A removable plug closes the mouth of a 15 kV submersible fuse canister, and this is its insulating part, between a live fuse socket and an earthed metal cap. From the plug's inner end, the socket's grooved tail reaches 23 mm in and is up to 44 mm across, the cap's grooved tail starts at 46 mm, and the cap's flange lies at 64 mm; the soft rubber mouth round it is 64.6 mm across at the inner end and 80.6 mm at the flange. It must seal under 2 m of water, hold a 95 kV impulse, pass on a 2,224 N pull if the fuse jams, and come free within 11 mm of travel; 1,500 are needed a year at −30 to +65 °C.

The mouth is soft, so the plug must be the rigid half of the seal. Epoxy cast under vacuum round both tails gives a stiff, void-free block and needs no fasteners.

I make the taper 66 to 82 mm across over 64 mm, which stretches the rubber by 0.7 mm on the radius all along. At 1 in 8 that grip is gone after 0.7 × 8 = 5.6 mm, well inside the 11 mm of travel. The same taper lets the casting leave its mould. The inner edge is rounded to 2 mm, so that it leads into the rubber.

Between the two tails stand 23 mm of epoxy, 95 / 23 = 4.1 kV/mm on average. Epoxy also fills the cap's groove, 5 mm long at 22 mm radius. A 2,224 N pull shears it over 691 mm², at 3.2 MPa.

CAD program (build123d, mm):

```python
"""Plug body."""

from build123d import *

mouth_x = 526
plug_x, plug_small_r, plug_large_r = 462, 33, 41


def outline(points):
    """A sketch through (u, v), or (u, v, radius) where the corner is round."""
    with BuildSketch() as sketch:
        Polygon(*[p[:2] for p in points], align=None)
        for u, v, radius in (p for p in points if len(p) == 3):
            fillet(sketch.vertices().sort_by_distance((u, v, 0))[0], radius)
    return sketch.sketch


def turned(profile, plane=Plane.XY):
    """A profile of (length, radius), revolved about the plane's x axis."""
    with BuildPart() as part:
        with BuildSketch(plane):
            add(outline(profile))
        revolve(axis=Axis(plane.origin, plane.x_dir))
    return part.part


holder_anchor = [(0, 18), (4, 18, 2), (10, 22, 6), (23, 22, 9)]
plug_cap_anchor = [(-18, 22, 8), (-9, 22), (-9, 19), (-4, 19), (-4, 22), (0, 22)]

length = mouth_x - plug_x
cap_room = [(length + p[0], *p[1:]) for p in plug_cap_anchor]

result = turned([(0, plug_small_r, 2), (length, plug_large_r), *cap_room[::-1], (cap_room[0][0], 0), (holder_anchor[-1][0], 0), *holder_anchor[::-1]])
```
